Two hydraulic rams raise the middle stage of a 6 m mast. Design one; the yearly need is 600.

Datum: foot of the cylinder, ram fully in.
- Below, it stands on a piston whose shoulder is at 193 mm. The piston has a 25 mm pilot, 8 long, then an M24 x 2 stud that ends 44 mm above the shoulder.
- Above, it carries a 25 mm plate whose underside is at 2,440 mm. The plate has a 16 mm hole and may shift sideways until tightened.
- Both rams together lift 43.7 kN at no more than 160 bar. The relief valve opens at 175 bar.
- Stroke 1,975 mm; 2,172 mm then stand free above the gland.
- A polyurethane rod seal and a wiper are pushed over the upper end, and run on the surface for the truck's life.

Pressure sets the diameter. Two 40 mm rams would need 174 bar; two of 45 mm need 137. At 175 bar each then pushes with 27.8 kN. As a pinned column 2,172 mm long, a 45 mm bar buckles at 88 kN, a factor of 3.2, so a solid ram is stiff enough.

C45 is sold as ground bar in this size. It is sawn to 2,440 - 193 = 2,247 mm, its ends are ground square, and it is hard-chromed for the seal. Nothing is turned along its length.

The lower end has a 25 mm seat, 10 deep, that centres the piston, and an M24 x 2 thread 48 deep, so the shoulder closes before the stud bottoms. The upper end has an M12 thread, 28 deep; its screw holds the plate once the ram has found its line. A lead-in 3 mm long at 30 degrees lets the seal slide on uncut.

The part in OpenSCAD (millimetres):

```openscad
// Main ram, upright. z = 0 is its lower end, 193 above the foot of the cylinder.

$fn = 96;
eps = 0.01;

MAIN_ROD = 45;
MAIN_RAM = 2247;
SEAL_LEAD = 3;
LEAD_ANGLE = 30;
LEAD_DEPTH = SEAL_LEAD * tan(LEAD_ANGLE);
PITCH = [[12, 1.75], [24, 2]];  // M24 is the pistons' fine thread

PISTON_THREAD = 24;
PISTON_STUD = 44;
PISTON_PILOT = [25, 8];

// Flat-bottomed hole, down from z = 0.
module hole(d, depth) {
    translate([0, 0, -depth])
        cylinder(d = d, h = depth + eps);
}

// Blind hole that ends in the drill's point.
module drilled(d, depth, point = 118) {
    rotate_extrude()
        polygon([
            [0, eps],
            [0, -depth - d / 2 / tan(point / 2)],
            [d / 2, -depth],
            [d / 2, eps]
        ]);
}

// Blind thread, drilled three pitches deeper.
module tapped(d, depth) {
    pitch = lookup(d, PITCH);
    hole(d, depth);
    drilled(round((d - pitch) * 20) / 20, depth + 3 * pitch);
}

module ram() {
    difference() {
        rotate_extrude()
            polygon([
                [0, 0],
                [MAIN_ROD / 2, 0],
                [MAIN_ROD / 2, MAIN_RAM - SEAL_LEAD],
                [MAIN_ROD / 2 - LEAD_DEPTH, MAIN_RAM],
                [0, MAIN_RAM]
            ]);
        rotate([180, 0, 0]) {
            drilled(PISTON_PILOT[0], PISTON_PILOT[1] + 2);
            tapped(PISTON_THREAD, PISTON_STUD + 4);
        }
        translate([0, 0, MAIN_RAM])
            tapped(12, 28);
    }
}

ram();
```
